The installer opens a motor's conduit box to wire it, then closes it again. The seal under the lid must keep out splashes and dust after that, and leave the opening free for hands and wires.

Positions are from the centre of the opening. The box's rim is flat, 86 × 76 mm outside, with a 2.5 mm wall. Two screw bosses, 8.4 mm across and level with the rim, fill opposite corners at (37.5, 32.5) and (−37.5, −32.5) mm.

The lid is a flat steel plate, 87 × 77 mm with 6 mm corners, only 1.21 mm thick. It is held by one M4 screw at each boss and by nothing at the other two corners. Round each screw a collar, 5.7 mm across, stands 1.3 mm down from the lid and stops on the boss.

Make 20,000 a year.

The lid is thin and two of its corners have no screw, the nearest being 65 mm away. A hard seal would hold those corners up. Closed-cell foam closes under little force and doesn't let water through.

The collars leave a gap of 1.3 mm. Foam 2 mm thick is squeezed there by 35%, and the screws can't crush it further.

The gasket is one flat ring, cut on a steel-rule die to the lid's outline. Its band is 4.5 mm wide: 0.5 mm outside the rim, 2.5 mm on the wall and 1.5 mm inside, so it still covers the wall if it is laid a little askew. That leaves a window of 78 × 68 mm for the wiring.

At the two bosses the window's corners are cut off at 45°, so that foam surrounds the screws. The 5.8 mm holes fit closely round the collars, which hold the gasket in place. They leave 3.1 mm of foam outside them and about 4 mm toward the window.

The model, in build123d:

```python
"""Lid gasket."""

from build123d import *

BOX_L = 86
BOX_W = 76
BOX_CORNER = 5.5
LID_SCREWS = ((-37.5, -32.5), (37.5, 32.5))
LID = (BOX_L + 1, BOX_W + 1, BOX_CORNER + 0.5)
LID_GASKET_T = 2
LID_GASKET_HOLE = 5.8


def outline(*corners):
    """A face through corners (x, y); a third number rounds that corner."""
    face = Face(Wire.make_polygon([c[:2] for c in corners]))
    for x, y, radius in (c for c in corners if len(c) == 3):
        face = face.fillet_2d(radius, [face.vertices().sort_by_distance((x, y, 0))[0]])
    return face if face.normal_at().Z > 0 else -face


def plate(length, width, corner):
    return [(x * length / 2, y * width / 2, corner) for x, y in ((-1, -1), (1, -1), (1, 1), (-1, 1))]


LID_WINDOW = [(BOX_L / 2 - 4, 4 - BOX_W / 2, 3), (BOX_L / 2 - 4, BOX_W / 2 - 17, 3), (BOX_L / 2 - 17, BOX_W / 2 - 4, 3)]
LID_WINDOW += [(-x, -y, r) for x, y, r in LID_WINDOW]

with BuildPart() as gasket:
    extrude(outline(*plate(*LID)), LID_GASKET_T)
    extrude(outline(*LID_WINDOW), LID_GASKET_T, mode=Mode.SUBTRACT)
    with Locations(*LID_SCREWS):
        Hole(LID_GASKET_HOLE / 2)

result = gasket.part
```
